Eight a year, please, of the ring that holds a wire-mesh tyre's outboard bead on a rover wheel.

The ring sits round the open end of the wheel's drum, an aluminium tube 324 mm outside with a 2 mm wall, and ends flush with it. The bead lies flat against the ring's outer face. It is 2.5 mm thick, is cut into twelve shoes, and turns up into the tyre's side at 400 mm diameter. A 3 mm clamp ring presses it down with twelve M4 x 12 screws on a 342 mm circle, the first on the datum radius. There is no access for nuts behind.

Peak drive torque is 160 N m a wheel, shared by two beads. The wheel runs in dry sand and over rocks, and the mesh wires must not rub on an edge.

The piece is flat, so it is laser-cut from 6061-T6 sheet, then drilled, tapped and milled round its outer edge. No nut can be reached, so the thread must be in the ring itself.

That settles the thickness. An M4 x 12 screw spends 5.5 mm in clamp and bead, which leaves 6.5 mm. A 6 mm ring uses nearly all of it, one and a half diameters of thread. Torque asks little: half of 160 N m over twelve screws at 171 mm radius is 39 N each, and the clamped faces carry it by friction.

The bore is 324.2 mm, which slips over the drum with 0.1 mm all round for welding. The outside is 396 mm. It backs the bead almost to its bend but stops 2 mm short in radius, so the mesh still lies flat where it crosses the ring's edge. If that edge were square, the wires would rub on it as the tyre flexes. So the outer edge on the bead's side has a 2 mm radius, cut with a corner-rounding cutter and rubbed smooth. The face stays flat out to 392 mm diameter, well beyond the screws.

CAD program (FreeCAD, mm):

```python
"""Rim ring."""

import math
import FreeCAD as App
import Part
from FreeCAD import Vector


def polar(r, degrees):
    return r * math.cos(math.radians(degrees)), r * math.sin(math.radians(degrees))


def circle(diameter, count, start=0):
    """A bolt circle."""
    return [polar(diameter / 2, start + k * 360 / count) for k in range(count)]


RIM_T = 6
RIM_D = 396
RIM_EDGE_R = 2  # smooth, where the mesh crosses the edge
CLAMP_COUNT, CLAMP_PCD = 12, 342
CLAMP_SCREWS = circle(CLAMP_PCD, CLAMP_COUNT)
DRUM_D = 324


def disc(d, z0, z1, bore=0):
    shape = Part.makeCylinder(d / 2, z1 - z0, Vector(0, 0, z0))
    if bore:
        shape = shape.cut(Part.makeCylinder(bore / 2, z1 - z0, Vector(0, 0, z0)))
    return shape


def pierce(shape, spots, d):
    """Holes along z through everything."""
    return shape.cut([Part.makeCylinder(d / 2, 2000, Vector(x, y, -1000)) for x, y in spots])


p = disc(RIM_D, 0, RIM_T, DRUM_D + 0.2)
rim_edge = [
    e for e in p.Edges
    if isinstance(e.Curve, Part.Circle)
    and abs(e.Curve.Radius - RIM_D / 2) < 1e-4
    and abs(e.Curve.Center.z - RIM_T) < 1e-4
]
p = p.makeFillet(RIM_EDGE_R, rim_edge)  # the bead's side
p = pierce(p, CLAMP_SCREWS, 4)

result = p
Part.show(result)
```
